One finger of a two-finger robot gripper sits on a micro servo and must also move the second finger by the same angle the other way. Design the one on the servo.

Datum: the servo's shaft axis; x along the closed finger, y towards the second finger, in mm.
- A horn bears on the lower face, its 7 mm hub going up through the finger. Its arm lies along x and takes a 1.7 mm tapping screw at x 9.5.
- The servo's case is 4.1 mm above the horn's face.
- The second finger turns about y 18. Its driving edge will be cut to match yours.
- The gripping faces meet flat at y 9, between x 25 and 38, and must hold a card.
- Travel: 55° open to 3° past shut.
- The servo holds 0.1 N·m and stalls at 0.2 N·m, shared by both fingers.
- 2,000 a year, indoors.

Gear teeth on the finger's own root drive the second finger without another piece. Equal wheels on 18 mm centres give 12 teeth of module 1.5, coarse enough to laser-cut. With so few teeth, a 20° pressure angle would undercut them. At 25° the limit is 2 / sin² 25° = 11.2 teeth, so 12 are sound. Backlash is 0.2 mm.

At stall, half the torque crosses the teeth: 0.1 / 0.009 = 11 N. In 2 mm sheet that bends a tooth to about 11 / (2 x 1.5 x 0.25) = 15 MPa. The 2 mm also fits easily under the servo.

The finger is 8 mm wide and cranks over to y 9. Its jaw runs from x 27 to 35, nearly 7 mm of it flat after the corners are rounded. At its middle each finger presses with 0.05 / 0.031 = 1.6 N.

The hub's hole is 7.2 mm, with 2 mm holes over the horn's arm. The finger is cut from 5052 aluminium, tumbled and anodised.

The part in CadQuery (millimetres):

```python
"""Driven finger."""

import math
import cadquery as cq

HORN_TIP_X = 13.5
HORN_SCREW_X = 9.5
HORN_SCREW_HOLE = 2
HORN_EYE_D = 7.2
FINGER_T, FINGER_W, FINGER_R = 2, 8, 0.5
FINGER_KNEE, FINGER_TIP, JAW_HEEL, JAW_ROOT = 28.5, 35, 27, 24.5
MODULE, TEETH, PRESSURE_ANGLE, BACKLASH = 1.5, 12, 25, 0.2
GEAR_DISTANCE = MODULE * TEETH
JAW_Y = GEAR_DISTANCE / 2  # the jaws meet flat when the fingers are parallel


def polar(length, angle):
    return length * math.cos(math.radians(angle)), length * math.sin(math.radians(angle))


def horn_holes():
    """The eye for a horn's hub, and two holes along its arm."""
    return (
        cq.Workplane("XY")
        .circle(HORN_EYE_D / 2)
        .pushPoints([(HORN_SCREW_X, 0), (HORN_TIP_X, 0)])
        .circle(HORN_SCREW_HOLE / 2)
        .extrude(FINGER_T)
    )


def gear(phase):
    """An involute wheel with a tooth at the angle phase; each flank is an arc through three points of its involute."""
    pitch_r = MODULE * TEETH / 2
    base_r = pitch_r * math.cos(math.radians(PRESSURE_ANGLE))
    tip_r, root_r = pitch_r + MODULE, pitch_r - 1.25 * MODULE

    def involute(radius):
        a = math.acos(min(base_r / radius, 1))
        return math.tan(a) - a

    def half_tooth(r):
        return math.degrees((math.pi * MODULE - BACKLASH) / 4 / pitch_r + involute(pitch_r) - involute(r))

    wheel = cq.Workplane("XY").moveTo(*polar(root_r, phase - half_tooth(root_r)))
    for k in range(TEETH):
        middle = phase + 360 * k / TEETH

        def at(r, side, turn=0):
            return polar(r, middle + turn + side * half_tooth(r))

        wheel = (
            wheel.lineTo(*at(base_r, -1))
            .threePointArc(at(pitch_r + MODULE / 4, -1), at(tip_r, -1))
            .lineTo(*at(tip_r, 1))
            .threePointArc(at(pitch_r + MODULE / 4, 1), at(base_r, 1))
            .lineTo(*at(root_r, 1))
        )
        if k < TEETH - 1:
            wheel = wheel.lineTo(*at(root_r, -1, 360 / TEETH))
    return (
        wheel.close()
        .extrude(FINGER_T)
        .edges("|Z")
        .filter(lambda e: abs(math.hypot(e.Center().x, e.Center().y) - root_r) < 0.01)
        .fillet(0.3 * MODULE)
    )


def finger(phase, side):
    """A finger along x on its toothed root; its jaw lies toward side * y."""
    half = FINGER_W / 2
    corners = [(0, -half), (FINGER_KNEE, -half), (FINGER_TIP, JAW_Y), (JAW_HEEL, JAW_Y), (JAW_ROOT, half), (0, half)]
    return (
        cq.Workplane("XY")
        .polyline([(x, side * y) for x, y in corners])
        .close()
        .extrude(FINGER_T)
        .edges("|Z")
        .filter(lambda e: e.Center().x > JAW_ROOT - 0.01)
        .fillet(FINGER_R)
        .union(gear(phase))
    )


result = finger(0, 1).cut(horn_holes())
```
